Five 220 V power wires and an earth wire, in M3 lugs up to 6.5 mm wide, are screwed down in this connector at the front edge of a drive's circuit board, 20,000 a year. From the screw row's middle on the board (y rear, z up), poles stand at 8.25 mm pitch, each with a nut 6 x 5.4 x 3.2 topped at z 5.2, a screw tip at z 0.5, a clamp plate 6.8 wide that must not turn with its screw, and a 0.9 mm brass staple over the nut with legs 3.3 wide at y ±4.85; two round capacitors 35.4 mm across, centred on x -14.1 and 21.7, reach forward to y 10. A 48 mm flap closes on z 14.3 and turns on 1.8 mm pins reaching x ±25.45 at y -5, z 14.3, round which its front lip sweeps 3 mm, play included; it needs a catch for its 0.55 mm barb at x 20.6, y 5.6, z 12.65, and a hold at 100° for 0.55 mm pips on its ends, 2 to 3.1 mm behind the pins, while each screw takes 0.5 N m, 100 N down and 50 N forward.

The walls must insulate, resist flame and also spring, which suits PA6 V0, injection moulded.

Ribs 1.2 mm thick separate the poles and leave bays 7.05 mm wide, which take the lugs and keep each clamp plate from turning. Each nut drops into a seat of 6.3 x 5.7 mm that stops it from turning, with a 3.6 mm hole below for the screw's tip. Two slots beside it take the staple's legs. The relief under the front wall, 16.5 mm long, lets soldering flux out from under the two middle poles only; it must be 41 mm long to open all six.

The end walls rise into ears with 2 mm pivot holes. A groove 0.5 mm deep runs down to each hole: the flap's pins slide along it and spread each ear by only 0.7 mm before they snap in. The same grooves catch the pips and hold the flap open. Slits in the rear wall free the ears to move.

Behind the last pole, two slits leave a tongue 1 mm thick, with a window for the barb. A notch 12 mm long in the rear wall admits a fingernail.

Side cores form pivot holes and window; the rest draws vertically.

The part in build123d (millimetres):

```python
"""Terminal body."""

from math import radians, tan
from build123d import *

UP = (Align.CENTER, Align.CENTER, Align.MIN)
DRAFT = 0.6
SLOPE = tan(radians(DRAFT))


def row(count, pitch, y=0, x=0):
    """Evenly spaced points along x, centred on (x, y)."""
    return [(x + (k - (count - 1) / 2) * pitch, y) for k in range(count)]


POLES = ("L", "N", "U", "V", "W", "FG")
POLE_PITCH, RIB_T, END_WALL_T = 8.25, 1.2, 1.5
POLE_ROW = row(len(POLES), POLE_PITCH)
BAY_W = POLE_PITCH - RIB_T
BAYS_L = len(POLES) * POLE_PITCH - RIB_T
TERMINAL_L = BAYS_L + 2 * END_WALL_T
TERMINAL_FRONT, TERMINAL_REAR = -8, 6.9
DECK_Z, RIB_STEP_Z, RIB_Z = 5.2, 10.7, 14.3
DECK_T, ROOT_R = 0.8, 0.3
FOOT_RELIEF_L, FOOT_RELIEF_H = 2 * POLE_PITCH, 0.4
END_DIP_REAR, END_DIP_Z = 1.4, 13.6
PIVOT_Y = -5
PIVOT_D = 2
EAR_R = 2.8
EAR_X = BAYS_L / 2 + SLOPE * (RIB_Z - DECK_Z)  # an ear's inner face, at the pivot
GROOVE_W = 2.2
GROOVE_DEPTH = 0.5
RIDGE_W, RIDGE_RAMP, PIP_REST_Z = 0.3, 0.9, 12.4  # when the cover is shut, each pip rests in a recess behind the groove
CONTACT_L = 10.6
TAB_W = 3.3
NUT_H = 3.2
NUT_SEAT_W, NUT_SEAT_L, NUT_SEAT_T, TIP_HOLE_D = 6.3, 5.7, 0.8, 3.6
LEG_SLOT_L, LEG_PLAY = 1.7, 0.2  # each slot in the deck takes a leg and its bend
NUT_Z = DECK_Z - NUT_H
COVER_T = 1.2
NAIL_X, NAIL_L, NAIL_W, NAIL_H = POLE_ROW[3][0], 12, 1.9, 1.5  # a notch under the cover's rear edge, where a finger fits between the capacitors
BAY_REAR = TERMINAL_REAR - RIB_T - 0.1
CATCH_X = POLE_ROW[-1][0]
CATCH_T = 1
CATCH_SLIT = 1.2
NOSE_H = 2.7
CATCH_WINDOW = 2.6
CATCH_BAR = 1
CATCH_Z = RIB_Z - (NOSE_H + CATCH_BAR) / 2
RIB_STEP_Y = -1.6  # the cover's lip swings past with 0.4 to spare


def moulded_pocket(width, length, height):
    """The room of a pocket: drafted, and rounded in its corners and at its floor on z = 0."""
    with BuildPart() as pocket:
        with BuildSketch():
            Rectangle(width, length)
        extrude(amount=height, taper=-DRAFT)
        fillet(pocket.edges().filter_by_position(Axis.Z, -ROOT_R, height - ROOT_R), ROOT_R)
    return pocket.part


def pole_hollow(length, middle):
    """The room under one pole; the deck dips into it to carry the nut."""
    with BuildPart() as hollow:
        with BuildSketch(), Locations((0, middle)):
            Rectangle(BAY_W, length)
        extrude(amount=DECK_Z - DECK_T, taper=DRAFT)
        with BuildSketch(Plane.XY.offset(NUT_Z - NUT_SEAT_T)):
            Rectangle(POLE_PITCH, NUT_SEAT_L + 2 * NUT_SEAT_T)
        extrude(amount=DECK_Z, taper=-DRAFT, mode=Mode.SUBTRACT)
        fillet(hollow.edges().filter_by_position(Axis.Z, ROOT_R, DECK_Z), ROOT_R)
    return hollow.part


def ear_recesses():
    """In the right ear's inner face: the groove for pin and detent, then a ridge, then the ramped recess where the pip rests."""
    groove, height = moulded_pocket(2 * GROOVE_DEPTH, GROOVE_W, 2 * EAR_R), 2 * EAR_R
    ridge, rear = GROOVE_W / 2 + RIDGE_W, EAR_R + RIDGE_RAMP
    with BuildPart() as recesses:
        with BuildSketch(Plane.XY.offset(PIP_REST_Z)), Locations((EAR_X, PIVOT_Y)):
            Polygon((-ROOT_R, ridge), (0, ridge), (GROOVE_DEPTH, ridge + RIDGE_RAMP), (GROOVE_DEPTH, rear), (-ROOT_R, rear), align=None)
        extrude(amount=height, taper=-DRAFT)
        with Locations((EAR_X, PIVOT_Y, RIB_Z)):
            add(groove)
    return recesses.part


depth, middle = TERMINAL_REAR - TERMINAL_FRONT, (TERMINAL_REAR + TERMINAL_FRONT) / 2
top, cheek = RIB_Z + EAR_R + 1, RIB_Z + COVER_T
from_rear = (Align.CENTER, Align.MAX)
bay, hollow = moulded_pocket(BAY_W, depth, top), pole_hollow(depth - 2 * RIB_T + 0.1, middle)
slit, nut_seat = moulded_pocket(CATCH_SLIT, 3 * RIB_T, top), moulded_pocket(NUT_SEAT_W, NUT_SEAT_L, DECK_Z)
relief, step = moulded_pocket(BAY_W - CATCH_SLIT, 2 * RIB_T, top), moulded_pocket(BAYS_L - BAY_W, depth, top)
nail_notch, recesses = moulded_pocket(NAIL_L, 2 * NAIL_W, top), ear_recesses()
with BuildPart() as body:
    with BuildSketch(), Locations((0, middle)):
        Rectangle(TERMINAL_L, depth)
    extrude(amount=top, taper=DRAFT)
    with BuildSketch(Plane.YZ) as end_wall:  # an ear for the cover's pin, a dip, a cheek
        Polygon((TERMINAL_FRONT, 0), (TERMINAL_REAR, 0), (TERMINAL_REAR, cheek), (END_DIP_REAR + 0.4, cheek), (END_DIP_REAR, END_DIP_Z),
                (PIVOT_Y + EAR_R + 0.2, END_DIP_Z), (PIVOT_Y + EAR_R, RIB_Z), (PIVOT_Y - EAR_R, RIB_Z), (TERMINAL_FRONT, RIB_Z - 1), align=None)
        with Locations((PIVOT_Y, RIB_Z)):
            Circle(EAR_R)
        fillet(end_wall.vertices().filter_by_position(Axis.Y, END_DIP_Z - 0.1, END_DIP_Z + 0.1), ROOT_R)
    end_walls = extrude(amount=TERMINAL_L, both=True, mode=Mode.PRIVATE)
    ribs = Box(BAYS_L - BAY_W, 2 * depth, top, align=UP, mode=Mode.PRIVATE)
    add(end_walls + ribs, mode=Mode.INTERSECT)
    with Locations((0, BAY_REAR - depth / 2, DECK_Z)), Locations(*POLE_ROW):
        add(bay, mode=Mode.SUBTRACT)
    with Locations((CATCH_X, BAY_REAR, DECK_Z)), Locations(*row(2, BAY_W - CATCH_SLIT)):  # slits beside the tongue
        add(slit, mode=Mode.SUBTRACT)
    with Locations(((CATCH_SLIT - BAYS_L) / 2, BAY_REAR, DECK_Z)):  # frees the left end wall too, so that both ears spring
        add(slit, mode=Mode.SUBTRACT)
    with Locations((CATCH_X, BAY_REAR + CATCH_T + RIB_T, DECK_Z)):  # thins the tongue, so that a fingernail opens the cover
        add(relief, mode=Mode.SUBTRACT)
    with Locations((0, RIB_STEP_Y - depth / 2, RIB_STEP_Z)):  # room for the cover's lip
        add(step, mode=Mode.SUBTRACT)
    with BuildSketch(Plane.XY.offset(RIB_Z)), Locations((0, TERMINAL_REAR)):  # its seat
        Rectangle(2 * EAR_X, depth + 1, align=from_rear)
    extrude(amount=top, taper=-DRAFT, mode=Mode.SUBTRACT)
    add(recesses, mode=Mode.SUBTRACT)
    mirror(recesses, about=Plane.YZ, mode=Mode.SUBTRACT)
    with Locations((NAIL_X, TERMINAL_REAR, RIB_Z - NAIL_H)):
        add(nail_notch, mode=Mode.SUBTRACT)
    with Locations((0, TERMINAL_FRONT)):  # lets the flux out from under the two middle poles
        Box(FOOT_RELIEF_L, 3 * RIB_T, FOOT_RELIEF_H, align=UP, mode=Mode.SUBTRACT)
    with Locations(*POLE_ROW):  # cored from below, with a seat that keeps each nut from turning
        add(hollow, mode=Mode.SUBTRACT)
        with Locations((0, 0, NUT_Z)):
            add(nut_seat, mode=Mode.SUBTRACT)
    with BuildSketch(), Locations(*POLE_ROW):  # for each screw's tip and each contact's legs
        Circle(TIP_HOLE_D / 2)
        with GridLocations(0, CONTACT_L + LEG_PLAY - LEG_SLOT_L, 1, 2):
            RectangleRounded(TAB_W + LEG_PLAY, LEG_SLOT_L, ROOT_R)
    extrude(amount=DECK_Z, mode=Mode.SUBTRACT)
    with BuildSketch(Plane.YZ), Locations((PIVOT_Y, RIB_Z)):
        Circle(PIVOT_D / 2)
    extrude(amount=TERMINAL_L, both=True, mode=Mode.SUBTRACT)
    with BuildSketch(Plane.XZ.offset(-BAY_REAR)), Locations((CATCH_X, CATCH_Z)):  # window for the cover's barb
        RectangleRounded(CATCH_WINDOW, NOSE_H - CATCH_BAR, ROOT_R)
    extrude(amount=-2 * RIB_T, mode=Mode.SUBTRACT)

result = body.part
```
